A warehouse cart for 1,000 kg needs a load surface. The datum is the cart's centre.
- The frame is steel tube, 50 mm square: an outer square of 1,200 × 1,200 mm, and four bearers across it at x ±115 and ±345. All their tops are level.
- Goods may stand anywhere. The hardest single load is a stack of two 50 kg test weights on a base of 254 × 320 mm.

- Warehouse staff push the cart and load it by hand, so they touch its edges all day.
- The cart is painted after assembly and used indoors.
- 300 a year.

The bearers already do the carrying, so the surface only has to bridge the gaps between them, which are 180 mm wide. A stack of 100 kg presses with 0.012 MPa. On a simply supported strip that gives 0.012 × 180² / 8 = 49 N mm per millimetre of width. A 3.04 mm sheet has a section modulus of 1.54 mm³ per millimetre, so the stress is 32 MPa, far below the 235 of S235.

One laser-cut sheet, 1,200 mm square, covers the whole frame and is welded to it. Four holes of 6.6 mm at (±345, ±450), slightly countersunk, hold the sheet on the router, where the edges are broken by 0.4 mm on both faces. Later they take plug welds into the outer bearers. The sheet is too large to tumble, and a raw laser edge would cut hands. Breaking the faces' edges alone would leave 2.2 mm of each upright corner edge square and raw, so the laser's outline rounds the four corners by 2 mm. A rim 24 mm high is welded on along the sheet's edges. Its square corners would stand 0.8 mm out over the rounded ones, so its designer is asked to round them by 2 mm too.

The part in OpenSCAD (millimetres):

```openscad
// Cart deck. The origin is the cart's centre in plan; z = 0 is the sheet's underside, on the tops of the tubes.

$fn = 96;
eps = 0.01;

T_SHEET = 3.04;
CLEAR_6 = 6.6;
EDGE_BREAK = 0.4;  // on the cut edges that a hand meets, where a piece is too large to tumble
SIDES = [-1, 1];
CART = 1200;
CART_CORNER = 2;  // rounds the upright corner edges, which the edge break doesn't reach
CART_BEARERS = [-345, -115, 115, 345];
CART_DECK_HOLES = [for (s = SIDES, y = [-450, 450]) [s * CART_BEARERS[3], y]];  // they hold the deck on the router, and take plug welds to the outer bearers


// A round post with the edges of its lower and upper face broken.
module corner_post() {
    cylinder(h = T_SHEET, r = CART_CORNER - EDGE_BREAK);
    translate([0, 0, EDGE_BREAK])
        cylinder(h = T_SHEET - 2 * EDGE_BREAK, r = CART_CORNER);
}

module plate() {
    hull()
        for (x = SIDES, y = SIDES)
            translate([x * (CART / 2 - CART_CORNER), y * (CART / 2 - CART_CORNER), 0])
                corner_post();
}

module countersunk_hole() {
    translate([0, 0, -eps])
        cylinder(h = T_SHEET + 2 * eps, d = CLEAR_6);
    translate([0, 0, T_SHEET - EDGE_BREAK])
        cylinder(h = EDGE_BREAK + eps, r1 = CLEAR_6 / 2, r2 = CLEAR_6 / 2 + EDGE_BREAK + eps);
}

module deck() {
    difference() {
        plate();
        for (p = CART_DECK_HOLES)
            translate(p)
                countersunk_hole();
    }
}

deck();
```
